A plastic gear has to drive a thin steel shaft in a toy's gearbox, and this part joins the two.

- The gear has a hexagon socket, 8.1 mm across flats and 2.75 mm deep. Its floor is the datum.
- The shaft is a hexagon, 3.0 mm over the corners. In one flat it has a conical dimple, 1.8 mm across and 118° wide, 2.4 mm from the datum.
- A bearing flange faces the socket floor at 5.05 mm. Keep 0.2 to 0.3 mm of end play there.
- The part must carry 0.39 N m when the motor stalls, and must fix the shaft endways.
- It is locked to the shaft before the gear slides over it, so nothing may stand out beyond the hexagon.
- 20,000 a year.

The socket calls for an 8 mm hexagon, which brass bar already has. A slice 4.8 mm long is sawn off, faced and drilled, and leaves 0.25 mm to the bearing flange.

The bore is round, 3.1 mm, so it slips over the shaft without broaching. All the torque then passes through an M2.5 cone-point screw in the dimple. At stall its point carries about 390 N mm / 1.1 mm = 350 N. Spread over some 2.4 mm of thread, that is 350 / (2.5 × 2.4) = 58 MPa. Brass takes this easily; a plastic thread would creep.

The tapped hole enters through the middle of one flat, 2.4 mm from either end, so the hub can go on either way round. A 3 mm screw seated in the dimple ends just below the flat and clears the socket. Both ends of the bore are chamfered 0.3 mm. C360 cuts and taps cleanly.

The model, in CadQuery:

```python
"""Gear hub."""

import math

import cadquery as cq

LEAD_IN = 0.3
HUB_AF = 8
HUB_L = 4.8
HUB_BORE = 3.1
GRUB_AT = 2.4
GRUB_D = 2.5

hub = (
    cq.Workplane("XY")
    .polygon(6, HUB_AF / math.cos(math.pi / 6))
    .circle(HUB_BORE / 2)
    .extrude(HUB_L)
    .edges("%CIRCLE")
    .chamfer(LEAD_IN)
)

grub = (  # tapped M2.5
    cq.Workplane("XZ", origin=(0, 0, GRUB_AT))
    .circle(GRUB_D / 2)
    .extrude(-HUB_AF)
)

result = hub.cut(grub)
```
